Here is the centre of a tractor's front wheel: it joins the hub to the rim.

Datum is the hub's face, outboard positive. The hub has a 190 mm flange, a 110 mm pilot and six M14 threads on a 152.4 mm circle, for hexagon screws 21 mm across flats. The rim's well is 323 mm inside and straight from 6 to 50 mm. The tyre's middle lies at 28 mm.

Loads are 12 kN upward in a pothole and 1.1 kN·m of drive or braking. Water and soil collect in the well and must be able to get out past your piece. Make it replaceable on the hub with hand tools. We expect to make six a year.

The piece is a dished round plate with a cylindrical edge, spun from 6 mm S235. Spinning gives the dish and the edge on one former, which suits six a year.

The middle stays flat to a radius of about 92 mm, so it lies on the hub's flange and the screw heads sit fully on it. A 110.6 mm hole centres it on the pilot. Six 15.5 mm holes take the M14 screws. Clamped with about 60 kN each, these hold 4.1 kN·m by friction, well over the 1.1 needed.

Beyond the flat the plate steps 17 mm outboard, toward the tyre's middle, then turns into a cylinder of 323 mm outside that ends at 48 mm. It fits the well for welding. Four gaps, 80 mm wide, cut this edge away down to 146 mm from the axis and are up to 15.5 mm deep, for water and soil. They pass nearly square through the edge, so no corner is sharper than 60 degrees where a hand clears soil from them. Plain flats at 151 mm would run out through the cylinder's inner face at only 14 degrees and leave a knife edge at both their ends, eight in all. The gaps' inner corners have a radius of 10 mm, which eases the stress there. Before the disc is welded in, break the gaps' edges by 0.5 mm by hand. Four more 12 mm holes lie at radius 133 mm.

The part in FreeCAD (millimetres):

```python
"""Front disc."""

import math
import FreeCAD as App
import Part
from FreeCAD import Vector


def ring(radius, count, start=0):
    return [(radius * math.cos(a), radius * math.sin(a)) for a in (math.radians(start + 360 * k / count) for k in range(count))]


UP = Vector(0, 0, 1)
CLEARANCE = {3: 3.4, 4: 4.5, 5: 5.5, 6: 6.6, 8: 9, 10: 11, 12: 13.5, 14: 15.5, 16: 17.5}
FRONT_STUDS = ring(76.2, 6)
FRONT_PILOT = 110
FRONT_WHEEL = (207.5, 200, 550, 30, 15, 380.2, 5)
WELL_DROP = 44
FRONT_DISC = 6
FRONT_DISC_GAP = (146, 80, 10)  # four gaps between the disc and the rim: floor from the axis, width and corner radius. Their edges are broken by hand
FRONT_DISC_LINE = [(FRONT_PILOT / 2 + 0.3, 3), (98, 3), (116, 20), (FRONT_WHEEL[0] - WELL_DROP - 5, 20), (FRONT_WHEEL[0] - WELL_DROP - 5, 48)]


def band(points, thickness, radius):
    """The section of a bent sheet along its middle line, in the XZ plane; radius is the inner one."""
    points = [Vector(x, 0, z) for x, z in points]
    ways = [(q - p).normalize() for p, q in zip(points, points[1:])]
    bend = radius + thickness / 2

    # spots on the middle line with their tangents: the two ends, and three for each bend
    middle = [(points[0], ways[0])]
    for corner, a, b in zip(points[1:-1], ways, ways[1:]):
        half = a.getAngle(b) / 2
        setback = bend * math.tan(half)
        inward = (b - a).normalize()
        middle += [
            (corner - a * setback, a),
            (corner + inward * (bend / math.cos(half) - bend), (a + b).normalize()),
            (corner + b * setback, b),
        ]
    middle.append((points[-1], ways[-1]))

    # out along one flank and back along the other
    out, back = [[p + t.cross(Vector(0, 1, 0)) * (way * thickness) for p, t in middle] for way in (0.5, -0.5)]
    back.reverse()
    edges = []
    for flank, end in ((out, back[0]), (back, out[0])):
        for k in range(0, len(flank) - 2, 3):
            edges.append(Part.LineSegment(flank[k], flank[k + 1]).toShape())
            edges.append(Part.Arc(flank[k + 1], flank[k + 2], flank[k + 3]).toShape())
        edges.append(Part.LineSegment(flank[-2], flank[-1]).toShape())
        edges.append(Part.LineSegment(flank[-1], end).toShape())
    return Part.Face(Part.Wire(edges))


def bores(d, places):
    """Holes to subtract: 60 each way from each place."""
    return [Part.makeCylinder(d / 2, 120, Vector(x, y, -60)) for x, y in places]


def make_front_disc():
    disc = band(FRONT_DISC_LINE, FRONT_DISC, 12).revolve(Vector(0, 0, 0), UP, 360)
    floor, width, corner = FRONT_DISC_GAP
    gap = Part.makeBox(60, width, 200, Vector(floor, -width / 2, -100))
    gap = gap.makeFillet(corner, [e for e in gap.Edges if e.BoundBox.ZLength > 199])
    gaps = [gap.rotated(Vector(0, 0, 0), UP, 90 * k) for k in range(4)]
    return disc.cut(gaps + bores(CLEARANCE[14], FRONT_STUDS) + bores(12, ring(133, 4, 45)))


result = make_front_disc()
Part.show(result)
```
